A linear axis has a slot along the top of its body, through which the carriage is driven. The slot must stay covered at every carriage position, by a seal that takes no length from the stroke.
- Slot: 37 mm wide. Magnets lie in the body's top face, 20 to 22.5 mm either side of the centreline.
- End blocks stand 590 mm apart. At each end a clamp holds the seal with two M3 screws, 5 mm from the block and 15 mm either side of the centreline.
- The carriage passes beneath the seal and lifts it 8.5 mm, over ramps of 13 degrees with bends of R80. It lies flat again 64 mm from the carriage's centre.
- The carriage's side walls are 53 mm apart.
- Travel is 400 mm at up to 450 mm/s, and each pass bends the seal.
- It must be fitted without stretching.
- Dry workshop air, dust and small swarf.
- 2,000 axes a year, one seal each.

A strip that stands still while the carriage lifts it needs no folding room at the ends. It must be springy, resist rust and hold to magnets. Hard-rolled 301 does all three, as cold rolling makes it magnetic.

It is 0.1 mm thick. At R80 it bends with 190,000 x 0.1 / (2 x 80) = 119 MPa, low for a hard spring steel that flexes at every pass. At 0.2 mm the stress would double, and the strip would be eight times as stiff against the carriage.

The width is 50 mm. That laps the body by 6.5 mm on each side of the slot, covers the magnets and leaves 1.5 mm to each side wall of the carriage.

Flat, it is about 591.2 mm long: 589.6 mm between its ends and 1.6 mm for the lift. Two slots at each end, 3.4 x 6.4 mm, let it be smoothed down before it is clamped. It is slotted and sheared from coil of its own width, so the long edges keep the mill's rounding. It is flat when free; the four bends are sprung in by the carriage.

The four corners are rounded to R3, by the die that shears the ends. Square corners in hard steel of 0.1 mm can cut whoever fits the strip, and they would stand about 0.7 mm out from under the clamps, whose corners are R2.

The part in build123d (millimetres):

```python
"""Strip, drawn as fitted: x from the carriage's middle, 94 mm from the first end block; z = 62.5 is the body's top face."""

from math import radians, tan
from build123d import *

HOME = 94
CLEAR = {3: 3.4, 4: 4.5, 5: 5.5}
LENGTH = 590
TOP_Z = 62.5
STRIP_W, STRIP_T, RAMP_X, RAMP_R, RAMP_ANGLE, CREST_Z = 50, 0.1, 64, 80, 13, 71
STRIP_ENDS, STRIP_TAKE_UP = (0.2 - HOME, LENGTH - 0.2 - HOME), 3
STRIP_R = 3  # keeps the corners under the clamps, which have R2
CLAMP_L = 10
CLAMP_HOLES = [(0, -15), (0, 15)]
CLAMP_X = (CLAMP_L / 2, LENGTH - CLAMP_L / 2)
CLAMP_SCREWS = [(x, y) for x in CLAMP_X for _, y in CLAMP_HOLES]


def strip_path(start, end):
    """Corners of the strip's underside about the carriage's middle."""
    foot = RAMP_X - RAMP_R * tan(radians(RAMP_ANGLE / 2))
    crest = foot - (CREST_Z - TOP_Z) / tan(radians(RAMP_ANGLE))
    return [(start, TOP_Z), (-foot, TOP_Z), (-crest, CREST_Z), (crest, CREST_Z), (foot, TOP_Z), (end, TOP_Z)]


with BuildPart() as strip:
    with BuildSketch(Plane.XZ):
        with BuildLine():
            FilletPolyline(*strip_path(*STRIP_ENDS), radius=RAMP_R)
            offset(amount=STRIP_T, side=Side.LEFT, kind=Kind.INTERSECTION)
        make_face()
    extrude(amount=STRIP_W / 2, both=True)
    fillet([e for e in strip.edges() if e.length < 2 * STRIP_T], STRIP_R)  # square corners can cut the fitter
    with BuildSketch(Plane.XY.offset(TOP_Z)):  # slots take up its length: it is smoothed down, not stretched
        with Locations(*[(x - HOME, y) for x, y in CLAMP_SCREWS]):
            SlotCenterToCenter(STRIP_TAKE_UP, CLEAR[3])
    extrude(amount=1, both=True, mode=Mode.SUBTRACT)

result = strip.part
```
